Each finger lever of a tuba swings on a fixed steel rod, 3.96 mm in diameter, between two posts whose faces are 34 mm apart. This part is the lever's bearing: the lever, a 4 mm thick plate, is fixed at the middle of its length and is bored to suit it. A return spring with a 6.8 mm bore surrounds one half. The finger presses 94 mm from the rod with up to 50 N, and the link to the valve answers with 98 N, up to 20 mm along the rod from the lever. The lever swings 13° some thousands of times a day, in sweaty hands; make 480 a year.

The link pulls well to one side of the lever, so the bearing must resist tipping as well as load. I use nearly all the room between the posts: 33.85 mm, which leaves 0.15 mm of end float.

The bore is 4.00 mm, 0.04 mm over the rod. Over this length that play lets the paddle wander 0.04 / 33.85 × 94 = 0.11 mm sideways. A hole in the 4 mm plate alone would allow 0.9 mm. The direct load, 110 N, gives 0.8 MPa, and tipping adds 6 × 98 × 20 / (4 × 33.85²) = 2.6 MPa at the ends.

An outside diameter of 6 mm leaves a 1 mm wall and keeps 0.4 mm clear of the spring all round. It is turned from nickel silver, which resists sweat and runs well on steel, with both ends faced square, and brazed into the lever.

CAD program (OpenSCAD, mm):

```openscad
// Right hinge tube.

$fn = 96;

hinge_bore = 4;
hinge_d = 6;
post_w = 6;
hinge_float = 0.15;
right_pitch = 40;

eps = 0.01;

function hinge_l(pitch) = pitch - post_w - hinge_float;

d = hinge_d;
wall = (hinge_d - hinge_bore) / 2;
length = hinge_l(right_pitch);

difference() {
    cylinder(h = length, r = d / 2);
    translate([0, 0, -eps])
        cylinder(h = length + 2 * eps, r = d / 2 - wall);
}
```
